A spraying multirotor stands on two of these runners. Take the runner's middle, on its own axis, as datum.

Two legs, 16 mm tubes, come down square to the runner at 130 in front of and behind the middle, and end 7 below its axis. Each leg has a 6.2 mm cross hole on that axis, square to both leg and runner. A steel sleeve, 6 outside and 25 long, goes through it with an M4 bolt inside. Rubber feet with a 24 mm bore stretch over both ends and cover the last 51; they alone touch the ground, up to 210 from the middle.

In a hard landing each leg brings 188 N. Expect stones, mud and chemicals. Make it for 400 a year.

Plain tube does this job: 25 x 1.5 in 6061-T6, sawn to 420. The diameter stretches the feet by 4% and matches the sleeve's length, so the bolt clamps on the sleeve and can't flatten the tube.

The legs drop through 16.5 mm holes in the upper wall only. The lower wall stays whole, and a leg's end just fits inside the 22 mm bore. Cross holes of 6.2 mm take the sleeves, which pass the leg's load into both side walls.

The leg hole is the weakest section. If a foot bears only at its far end, 188 N x 80 mm = 15 N m; with this hole and the cross holes taken out the section modulus is about 229 mm³, so some 66 MPa. That leaves plenty for stones. Holes are drilled in a jig so that both legs line up, and powder coating covers the tube.

CAD program (OpenSCAD, mm):

```openscad
// Skid. Along X. The legs enter from +Z and are bolted across.

$fn = 96;

SKID_D = 25;
SKID_WALL = 1.5;
SKID_L = 420;
LEG_SOCKET = 16.5;
CRUSH_HOLE = 6.2;
HOOP_Y = 130;

module tube() {
    rotate([90, 0, 90])
        linear_extrude(height = SKID_L, center = true)
            difference() {
                circle(d = SKID_D);
                circle(d = SKID_D - 2 * SKID_WALL);
            }
}

module leg_holes() {
    cylinder(d = LEG_SOCKET, h = SKID_D);
    rotate([90, 0, 0])
        cylinder(d = CRUSH_HOLE, h = 2 * SKID_D, center = true);
}

difference() {
    tube();
    for (x = [-HOOP_Y, HOOP_Y])
        translate([x, 0, 0])
            leg_holes();
}
```
